Lid and mast foot in one, this part closes a robot's electronics box and carries a column with a 20 kg camera head 430 mm above it, through 1 g sideways knocks. From the column's axis (x forward) the box's mouth runs from x −226 to 134, y ±132, with side walls out to y ±146 and a rim to ±166; M5 screws come up through the rim at x −235/−120/4/128, y ±157, and two locating pins with M5 studs sit at x −178/66, y 155. On top stand the column, 252 mm across, with six M6 on a 220 mm circle, and a sensor unit with M5 at (−214, ±32) and (−180, ±115); M32 cable glands pass at x 0 and −200, and a sensor hangs below on M4 at (62, ±26). A plastic shell, 3.2 mm thick, lies on the plate, and rain reaches the top through its holes round the column and under the sensor unit; 200 a year.

The plate must be stiff, hold threads and get rid of water. I take 6 mm aluminium 5052-H32, 420 × 332 mm, laser-cut, then milled, tapped and anodised. A 1 g knock gives 20 × 9.81 × 0.43 = 84 N m. The column tips on its edge, 126 mm from the axis, and on the other side pulls at the two M6 at y 95: 84 / 0.221 = 380 N. The box's screws are 62 mm further out, so a strip 130 mm wide sees about 24 N m, and 36 MPa where both M6 holes and a gutter weaken it. That is under a quarter of the alloy's yield strength of 160 MPa. Six millimetres also gives the M5 threads more than one diameter.

Four gutters, 10 mm wide and 2.5 mm deep, start inside the column's foot and beside the sensor unit's cable hole, and run out to the long edges. These overhang the box's walls by 20 mm, so the water drips outside. Under the gutters 3.5 mm of metal remains, and none of them meets a screw hole.

CAD program (build123d, mm):

```python
"""Deck plate."""

from build123d import *

SHELL_WALL = 3.2
DECK_Z = 416
UNIT_SCREWS, UNIT_CABLE_X = ((-214, 32), (-180, 115)), -200
DECK_T, DECK_Y, DECK_FROM, DECK_TO = 6, 166, -268, 152
DECK_SCREW_X, DECK_SCREW_Y = (-235, -120, 4, 128), 157
GUIDE_X = (-178, 66)
GUIDE_Y = 155
GUIDE_STUD = 5
GLAND_THREAD = 32
GUTTER_W, GUTTER_DEEP, GUTTER_STARTS = 10, 2.5, ((30, 86), (UNIT_CABLE_X, 24))  # they lead the rain from the shell's holes out under it, past the box's sides
EAR = 12
EAR_T = 3
FOOT_CIRCLE = 220
FOOT_SCREWS = 6
CLEAR = {3: 3.4, 4: 4.5, 5: 5.5, 6: 6.6, 8: 9}
HIGH = (Align.CENTER, Align.CENTER, Align.MAX)
SIDES = (1, -1)
DECK_UNDER = DECK_Z - SHELL_WALL - DECK_T


def outline(corners, plane=Plane.XY):
    """A polygon; a corner's third number is its radius."""
    area = sum(a[0] * b[1] - a[1] * b[0] for a, b in zip(corners, [*corners[1:], corners[0]]))
    with BuildSketch(plane) as sketch:
        Polygon(*[c[:2] for c in (corners if area > 0 else corners[::-1])], align=None)
        for x, y, radius in (c for c in corners if len(c) > 2):
            fillet(sketch.vertices().sort_by_distance((x, y, 0))[0], radius)
    return sketch.sketch


def plate(x0, x1, y0, y1, radius):
    return outline([(x0, y0, radius), (x1, y0, radius), (x1, y1, radius), (x0, y1, radius)])


def holes(places, diameter, depth):
    """Holes that go down the z of each place."""
    with Locations(*places):
        Cylinder(diameter / 2, depth, align=HIGH, mode=Mode.SUBTRACT)


def circle_of(diameter, count, z=0, turn=0):
    return [Rot(0, 0, turn + 360 * k / count) * Pos(diameter / 2, 0, z) for k in range(count)]


def each(frames, places):
    return [frame * place for frame in frames for place in places]


FLIP = Rot(180, 0, 0)
FOOT_HOLES = circle_of(FOOT_CIRCLE, FOOT_SCREWS)
UNIT_HOLES = [Pos(x, side * y) for x, y in UNIT_SCREWS for side in SIDES]
DECK_WAYS = [Pos(), Pos(UNIT_CABLE_X, 0)]  # under the column, and under the sensor unit
DECK_HOLES = [Pos(x, side * DECK_SCREW_Y) for x in DECK_SCREW_X for side in SIDES]
GUIDES = [Pos(x, GUIDE_Y) for x in GUIDE_X]
GUTTERS = [Pos(x, side * y) * Rot(0, 0, side * 90) for x, y in GUTTER_STARTS for side in SIDES]  # x runs outward
IMU = (40, 40, 18)
IMU_AT = Pos(62, 0, DECK_UNDER) * Rot(0, 0, 90) * FLIP


def ears(place, size):
    return [place * Pos(side * (size[0] + EAR) / 2, 0, EAR_T) for side in SIDES]


IMU_HOLES = [Pos(e.position.X, e.position.Y) for e in ears(IMU_AT, IMU)]

with BuildPart() as deck:
    extrude(plate(DECK_FROM, DECK_TO, -DECK_Y, DECK_Y, 8), -DECK_T)
    with BuildSketch():
        with Locations(*each(GUTTERS, [Pos(DECK_Y / 2, 0)])):
            SlotCenterToCenter(DECK_Y, GUTTER_W)
    extrude(amount=-GUTTER_DEEP, mode=Mode.SUBTRACT)
    holes(DECK_WAYS, GLAND_THREAD + 0.5, DECK_T)
    holes(GUIDES, GUIDE_STUD, DECK_T)
    holes(FOOT_HOLES, CLEAR[6], DECK_T)
    holes(UNIT_HOLES, CLEAR[5], DECK_T)
    holes(DECK_HOLES, 5, DECK_T)
    holes(IMU_HOLES, 4, DECK_T)

result = deck.part
```
